Diners take plates from this tray on a waiter robot. It holds 10 kg and must keep 2 litres of spilled drink in. 360 a year.

Datum: the tray's middle, at its lower edge; x forward.

- Carries a canteen tray of 325 x 265 mm, lying flat.
- Rests on a 4 mm metal frame whose top is 6 mm up. Frame ears, 224 mm long, reach out past both long sides. M4 screws come up through the frame at (±239.5, ±60).
- Brackets on those ears, from 6 mm up, have faces 210 mm from the middle.
- Light lenses at both front corners: outside radius 125 mm about (128, ±85), 11.5 mm high, 23.3° to each side of a heading 34.5° off the nose (measured 6 mm up), their ends sloping 25° inward going up.
- Length: no more than 520 mm. Wiped daily, with no crevices on top.

The frame carries the weight, so the tray only has to be a washable skin. It is vacuum formed from ABS, 2 mm thick, over a raised tool, which costs little at 360 a year.

The floor's underside rests on the frame. Its top is 20 mm below the rim, which holds about 3 litres. The inner wall slopes 20° and the edges have a 4 mm radius, so a cloth reaches everywhere. No hole goes through the floor or the rim: the M4 screws end in collars bonded under the rim.

At 506 x 420 mm the flat floor is about 434 x 348 mm and takes the canteen tray. The outer wall leans in 3° to leave the tool, which also clears the brackets.

After forming, the wall is routed: a gap 252 mm long and 12 mm high on each side lets the frame's ears out, and a window at each front corner takes a lens with a 0.5 mm gap.

CAD program (CadQuery, mm):

```python
"""Tray."""

import math
import cadquery as cq

TRAY_L, TRAY_W, TRAY_H, TRAY_CORNER = 506, 420, 28, 125
TRAY_WALL, TRAY_DRAFT, TRAY_EDGE, TRAY_RIM, TRAY_SLOPE, TRAY_FLOOR = 2, 3, 4, 26, 20, 8
TRAY_SLOT, TRAY_NOTCH_H, TRAY_NOTCH_CORNER = 126, 12, 6
LENS_AT, LENS_ARC, LENS_LEAN = 34.5, 23.5, 25
SIDES = (1, -1)  # left, right


def sin(degrees):
    return math.sin(math.radians(degrees))


def cos(degrees):
    return math.cos(math.radians(degrees))


def tan(degrees):
    return math.tan(math.radians(degrees))


TRAY_CORNER_AT = (TRAY_L / 2 - TRAY_CORNER, TRAY_W / 2 - TRAY_CORNER)


def sector(r0, r1, z0, z1, arc):
    """Part of a ring, arc degrees to each side of +X."""
    return (
        cq.Workplane("XZ")
        .center((r0 + r1) / 2, (z0 + z1) / 2)
        .rect(r1 - r0, z1 - z0)
        .revolve(2 * arc, (-(r0 + r1) / 2, 0), (-(r0 + r1) / 2, 1))
        .rotate((0, 0, 0), (0, 0, 1), -arc)
    )


def window(r0, r1, z0, z1, arc, corner, lean, middle):
    """A window in a round wall, about +X, with round corners; its ends lean outward, going up, from the height middle."""
    solid = sector(r0, r1, z0, z1, arc + math.degrees((z1 - z0) * abs(tan(lean)) / r0) + 1)
    for side in SIDES:
        out = cq.Vector(-sin(arc) * cos(lean), side * cos(arc) * cos(lean), -sin(lean))
        end = cq.Workplane(cq.Plane((0, 0, middle), normal=out)).rect(4 * r1, 4 * r1).extrude(2 * r1)
        solid = solid.cut(end)
    return solid.edges("#Z").fillet(corner)


def tray_outline(inset):
    return (
        cq.Sketch()
        .rect(TRAY_L - 2 * inset, TRAY_W - 2 * inset)
        .vertices()
        .fillet(TRAY_CORNER - inset)
    )


def tray_body(wall=0, past=0):
    """A tray as a solid, or the room under it."""
    top, floor = TRAY_H - wall, TRAY_FLOOR - wall
    recess = (
        cq.Workplane("XY", origin=(0, 0, floor))
        .placeSketch(tray_outline(TRAY_RIM + (TRAY_H - floor) * tan(TRAY_SLOPE) - wall / cos(TRAY_SLOPE)))
        .extrude(TRAY_H, taper=-TRAY_SLOPE)
    )
    return (
        cq.Workplane("XY", origin=(0, 0, -past))
        .placeSketch(tray_outline(wall - past * tan(TRAY_DRAFT)))
        .extrude(top + past, taper=TRAY_DRAFT)
        .cut(recess)
        .faces(">Z")
        .edges()
        .fillet(TRAY_EDGE - wall)
        .edges()
        .filter(lambda e: abs(e.Center().z - floor) < 0.01)
        .fillet(TRAY_EDGE + wall)
    )


lens_window = window(
    TRAY_CORNER - 8, TRAY_CORNER + 4, -12, TRAY_NOTCH_H, LENS_ARC, TRAY_NOTCH_CORNER, -LENS_LEAN, TRAY_NOTCH_H / 2
)

tray = tray_body().cut(tray_body(TRAY_WALL, 1))
for side in SIDES:
    tray = tray.cut(
        lens_window.rotate((0, 0, 0), (0, 0, 1), side * LENS_AT).translate(
            (TRAY_CORNER_AT[0], side * TRAY_CORNER_AT[1], 0)
        )
    )
    slot = (
        cq.Workplane("XZ", origin=(0, side * TRAY_W / 2, 0))
        .rect(2 * TRAY_SLOT, 2 * TRAY_NOTCH_H)
        .extrude(6, both=True)
        .edges("|Y")
        .fillet(TRAY_NOTCH_CORNER)
    )
    tray = tray.cut(slot)

result = tray
```
